The iron base of a robot arm has a 114 × 52 mm opening at the rear, with 9 mm corners, where all its cables enter. This part closes the opening and carries two round panel sockets. Measured from the opening's centre, the power socket sits at x = −30: rear barrel 47.6 mm, flange 57 mm square, four M4 screws on a 44.5 mm square. The signal socket sits at x = 36: barrel 34.9 mm, flange 44.5 mm square, four M3 screws on a 35 mm square. Both are fitted from outside after this part is in place. The base offers M5 threads at x ±63, y ±28 in a flat face of about 140 × 74 mm, with a 1.5 mm rubber gasket between. The power socket carries 200 V, and the base is earthed. Operators pull heavy plugs by hand in a dusty welding hall. We need 800 a year.

The part has to cover a hole, press a gasket and take the tug of a plug, so a flat plate is enough. I cut it by laser from 3 mm DC01, tumble the edges and paint it. Painted all over and laid on rubber, though, the plate and the metal socket shells would have no sure path to earth, and a loose 200 V core could make them live under the operator's hand. So I have the eight socket threads plugged before painting, and a 10 mm circle round each M5 hole masked on the outer face: the screws then tie shells and plate to the earthed base. The 8.5 mm screw heads cover all but a 0.75 mm ring of the bare steel. The path ends in the base's four M5 threads, so I ask the base's designer to keep those free of paint too.

At 138 × 72 mm it overlaps the opening by 12 mm at the ends and 10 mm above and below, which gives the gasket its land. The socket cut-outs are 49 and 36.3 mm, 0.7 mm clear of the barrels all round. They leave a web of 23 mm between them.

Nobody can hold a nut behind the plate once it is on the base, so the socket screws go into threads in the plate itself. Three millimetres give an M4 four turns and an M3 six. Four 5.5 mm holes take the M5 screws. The corners are rounded 4 mm.

The part in FreeCAD (millimetres):

```python
"""Connector plate."""

import FreeCAD as App
import Part
from FreeCAD import Vector

CLEAR = {3: 3.4, 4: 4.5, 5: 5.5, 6: 6.6, 8: 9, 10: 11, 16: 18}
SIDES = (1, -1)
PLUG_FACE = 232
PLUG_UP = 58
POWER_SOCKET, SIGNAL_SOCKET = (-30, 47.6, 57, 44.5, 4), (36, 34.9, 44.5, 35, 3)  # x, rear barrel, flange, screw spacing, screw; MS3102 shells 32 and 24
SOCKET_PLAY = 1.4

PLUG_PLATE_SCREWS = [(x, PLUG_FACE, PLUG_UP + z) for x in (-63, 63) for z in (-28, 28)]
PLUG_PLATE = (138, 72, 3)
SOCKETS = (POWER_SOCKET, SIGNAL_SOCKET)


def socket_screws(socket, x):
    return [(x + u * socket[3] / 2, v * socket[3] / 2) for u in SIDES for v in SIDES]


PLUG_GASKET_HOLES = [(x, z - PLUG_UP, CLEAR[5]) for x, _, z in PLUG_PLATE_SCREWS]  # a 10 mm circle round each is masked from paint on the outer face, for earth
PLUG_PLATE_HOLES = PLUG_GASKET_HOLES + [(x, 0, shell + SOCKET_PLAY) for x, shell, *_ in SOCKETS]
PLUG_PLATE_CUTS = [(u, v, socket[4]) for socket in SOCKETS for u, v in socket_screws(socket, socket[0])]  # plugged before painting, for earth
PLATE_CORNER = 4
size = PLUG_PLATE
holes = PLUG_PLATE_HOLES
cuts = PLUG_PLATE_CUTS

piece = Part.makeBox(size[0], size[1], size[2], Vector(-size[0] / 2, -size[1] / 2, 0))
corners = [e for e in piece.Edges if abs(e.Length - size[2]) < 1e-6]
piece = piece.makeFillet(PLATE_CORNER, corners)
piece = piece.cut([Part.makeCylinder(d / 2, size[2] + 2, Vector(u, v, -1)) for u, v, d in holes + cuts])

result = piece
Part.show(result)
```
